Needed: 50 a year of the plate that closes a drone's centre frame from above and carries its batteries. Datum: upright axis, x right, y rear.
- Below it, arm clamps on the diagonals at 92 and 130 mm radius. Each has M4 screws from above, 18.5 mm either side, and an M3 screw at its middle. The outer clamps push up with 1.2 kN.
- Frame posts, M4: (±98, ±40) and (±40, ±98).
- Battery tray with 2.8 kg of packs: M3 at (±33, ±62).
- Two battery sockets, bodies 16 × 36 mm at (±80, 0), M3 ears at (±80, ±24). They come up from below on short leads.
- A circuit board, 94 mm square with 7 mm corners cut, must lift out from below.
- Two radios, 50 × 20 mm, lie flat at (0, ±102).
- Room: ±113.5 mm both ways.

The plate has to hold the arm clamps down and still let a 94 mm board out through its middle. I cut a 96 mm square hatch, which leaves 1 mm a side, and keep the metal around it whole where clamps and posts are screwed.

A slot of 176.5 × 36.5 mm crosses the hatch. The battery sockets rise through the hatch on their leads, move outward into the slot's ends with 0.25 mm on three sides of their bodies, and rest there on their ears.

The plate is 2 mm 6061-T6, laser-cut and anodised. Two millimetres give an M3 screw only four turns of thread, so tray and sockets get 4.2 mm holes for pressed-in nuts. All clamp holes have clearance, since the clamps are aligned from below. The corners are cut off at 138 mm, just past the outer clamps, and a window lies between each pair.

The part in CadQuery (millimetres):

```python
"""Upper plate. Carries the batteries and the radios. The battery sockets come up through its hatch on their leads, and are screwed into its notches."""

import cadquery as cq

ARM_BEARINGS = (45, 135, 225, 315)
CLEAR = {3: 3.4, 4: 4.5}  # clearance holes for M3 and M4
PLATE_T = 2
PLATE_HALF = 113
PLATE_CORNER = 31
POST_U, POST_V = 98, 40  # along and across each bay between two arms
CLAMP_RS = (92, 130)
CLAMP_SCREWS = 37
HATCH = 96
HATCH_CORNER = 10
TRAY_SCREWS = (66, 124)
MAIN_U = 80
MAIN_BODY = (16, 36)
MAIN_SCREWS = 48
ARMS = [cq.Location((0, 0, 0), (0, 0, 1), bearing) for bearing in ARM_BEARINGS]
CLAMPS = [arm * cq.Location((r, 0, 0)) for arm in ARMS for r in CLAMP_RS]
CLAMP_HOLES = [clamp * cq.Location((0, side * CLAMP_SCREWS / 2, 0)) for clamp in CLAMPS for side in (-1, 1)]
CLINCH_HOLE = 4.2


def plate_blank():
    """The outline, the holes for the posts, and a window between the two clamps on each diagonal."""
    windows = (
        cq.Workplane("XY")
        .polarArray(sum(CLAMP_RS) / 2, ARM_BEARINGS[0], 360, 4)
        .rect(24, 30)
        .extrude(PLATE_T)
        .edges("|Z")
        .fillet(6)
    )
    return (
        cq.Workplane("XY")
        .rect(2 * PLATE_HALF, 2 * PLATE_HALF)
        .extrude(PLATE_T)
        .edges("|Z")
        .chamfer(PLATE_CORNER)
        .edges("|Z")
        .fillet(6)
        .rarray(2 * POST_U, 2 * POST_V, 2, 2)
        .circle(CLEAR[4] / 2)
        .cutBlind(PLATE_T)
        .rarray(2 * POST_V, 2 * POST_U, 2, 2)
        .circle(CLEAR[4] / 2)
        .cutBlind(PLATE_T)
        .cut(windows)
    )


hatch = cq.Workplane("XY").rect(HATCH, HATCH).extrude(PLATE_T).edges("|Z").fillet(HATCH_CORNER)
notches = (
    cq.Workplane("XY")
    .rect(2 * MAIN_U + MAIN_BODY[0] + 0.5, MAIN_BODY[1] + 0.5)
    .extrude(PLATE_T)
    .edges("|Z")
    .fillet(2)
)

plate = (
    plate_blank()
    .pushPoints(CLAMP_HOLES)
    .circle(CLEAR[4] / 2)
    .cutBlind(PLATE_T)
    .pushPoints(CLAMPS)
    .circle(CLEAR[3] / 2)
    .cutBlind(PLATE_T)
    .rarray(*TRAY_SCREWS, 2, 2)
    .circle(CLINCH_HOLE / 2)
    .cutBlind(PLATE_T)
    .rarray(2 * MAIN_U, MAIN_SCREWS, 2, 2)
    .circle(CLINCH_HOLE / 2)
    .cutBlind(PLATE_T)
    .cut(hatch)
    .cut(notches)
)

result = plate
```
